The controls of a machine tending cart hang on one carrier inside the cart's left end. Datum: middle of the carrier's lower edge, on the face that the modules touch; x across, z up, in mm.

- Rests on four studs with M6 inner threads, at x ±300, z 30 and 340. They come from the module side, and their screws from behind. Their bare ends also earth the carrier, which holds the mains inlet.
- Holds seven modules, 4.3 kg together, each by two M4 screws from behind: x 150 at z 252/338 and at z 32/158; x 45 at z 180/280; x −20 at z 192/268; x −85 at z 187/273; x −190 at z 192/268; x −180 at z 69/121.
- Holds two cord clamps by M5 screws from the module side, at x 258, z 40 and 210.
- The mains plug and the air hose are pushed on by hand, toward the carrier.
- Passes between rails 650 apart.
- Dry, closed space. The studs are welded, so their places vary.
- 150 a year.

The load is only 4.3 kg and a hand's push on plug and hose, but it bears on a plate held 600 mm apart, so stiffness matters more than strength. I laser-cut 3 mm galvanised sheet and bend the top and bottom edges back into 25 mm flanges. They point away from the modules, which keeps the mounting face clear. The zinc is enough in a dry cart, so there is no painting. Paint would also cut the carrier off from the studs that earth it.

The plate is 640 mm wide, which leaves 5 mm to each rail, and 370 mm high, which puts the upper stud holes 30 mm below the edge.

The 3 mm also gives the cord clamps' M5 threads 3/0.8 = 3.75 turns, enough for a cord, so they need no nuts. The stud holes are 8 mm for M6 screws, which allows each welded stud to be 1 mm out. The modules' holes are 4.5 mm, plain clearance for M4. The plain holes are cut in the flat.

The model, in CadQuery:

```python
"""Chassis."""

import cadquery as cq

CLEAR = {3: 3.4, 4: 4.5, 5: 5.5, 6: 6.6, 8: 9, 10: 11}
RAIL_Y = 346
RAIL_FLANGE = 21
LEG = 50
LEG_Y = RAIL_Y - RAIL_FLANGE - LEG / 2
CHASSIS_W = 640
CHASSIS_H = 370
CHASSIS_FLANGE = 25
CHASSIS_T = 3
CHASSIS_SCREW_Z = (30, CHASSIS_H - 30)
CORD_CLAMP_X = 258
CORD_CLAMP_Z = (210, 40)
MODULES = {  # on the chassis: x, z, width, height, depth; its lower edge is 300 above the floor, which puts the handle of the mains inlet's disconnect at 622; the cart's end panel is 140 in front of the modules' face, and bare terminals stay 24 from it
    "Mains inlet": (150, 295, 70, 110, 142), "Power supply": (45, 230, 56, 124, 116), "Safety relay": (-20, 230, 45, 100, 112),
    "Ethernet switch": (-85, 230, 30, 110, 78), "Cell computer": (-190, 230, 130, 100, 56),
    "Air unit": (150, 95, 130, 150, 142), "Valve manifold": (-180, 95, 140, 76, 66)}
CLAMP_SCREW = (5, 10)

PANEL_HOLE = 8
CHASSIS_SCREWS = [(side * LEG_Y, z) for side in (-1, 1) for z in CHASSIS_SCREW_Z]
CORD_CLAMPS = [(CORD_CLAMP_X, z) for z in CORD_CLAMP_Z]


def module_screws(name):
    x, z, _, height, _ = MODULES[name]
    return [(x, z + s * (height / 2 - 12)) for s in (-1, 1)]


def make_chassis():
    inside = (
        cq.Workplane("XY", origin=(0, CHASSIS_T, CHASSIS_T))
        .box(CHASSIS_W, CHASSIS_FLANGE, CHASSIS_H - 2 * CHASSIS_T, centered=(True, False, False))
        .edges("|X and <Y").fillet(CHASSIS_T)
    )
    return (
        cq.Workplane("XY")
        .box(CHASSIS_W, CHASSIS_FLANGE, CHASSIS_H, centered=(True, False, False))
        .edges("|X and <Y").fillet(2 * CHASSIS_T)
        .cut(inside)
        .copyWorkplane(cq.Workplane("XZ"))
        .pushPoints(CHASSIS_SCREWS).hole(PANEL_HOLE)
        .copyWorkplane(cq.Workplane("XZ"))
        .pushPoints(CORD_CLAMPS).hole(CLAMP_SCREW[0])
        .copyWorkplane(cq.Workplane("XZ"))
        .pushPoints([p for name in MODULES for p in module_screws(name)]).hole(CLEAR[4])
    )


result = make_chassis()
```
